A gear guard has an inspection opening that faces the mesh, and it needs a lid. The lid also carries the nipple through which the teeth are greased, so it comes off only for inspection.

The opening is 90 × 36 mm, in a flat wall 61 mm wide between two other plates. All positions are from its centre. There are two M4 threads on the long centreline, at ±55 mm. The grease nipple has an M16 shank, a 22 mm flange outside and a nut 22 mm across flats inside; it belongs in the centre.

Nothing loads the lid but the push of a grease gun. Expect grease inside and weld spatter outside. We build 30 machines a year, one lid in each.

A flat lid does the job, so it is one laser-cut piece of 2 mm DC01, powder coated against spatter and rust.

It measures 130 × 56 mm. That laps the opening by 20 mm at each end, where the screws need room, and by 10 mm along each side to keep the grease in. In the 61 mm wall it leaves 2.5 mm to each neighbour. The corners have a 5 mm radius for the fingers.

The nipple's hole is 16.5 mm, in the centre. Its nut is about 25 mm across corners and passes through the 36 mm opening, so the nipple stays on the lid when the lid comes off. Two 4.5 mm holes take the M4 screws, with 10 mm from each centre to the end of the sheet.

CAD program (CadQuery, mm):

```python
"""Guard hatch. Opens on the teeth, and carries the nipple that greases them."""

import cadquery as cq

CLEAR = {3: 3.4, 4: 4.5, 5: 5.5, 6: 6.6, 8: 9, 10: 11, 12: 13.5, 16: 17.5}
SHEET = 2
NIPPLE_D = 16
HATCH_L = 130
HATCH_W = 56
HATCH_SCREWS = [(-55, 0), (55, 0)]

result = (
    cq.Workplane("XY")
    .box(HATCH_L, HATCH_W, SHEET, centered=(True, True, False))
    .edges("|Z")
    .fillet(5)
    .faces(">Z")
    .workplane(origin=(0, 0, SHEET))
    .hole(NIPPLE_D + 0.5)
    .pushPoints(HATCH_SCREWS)
    .hole(CLEAR[4])
)
```
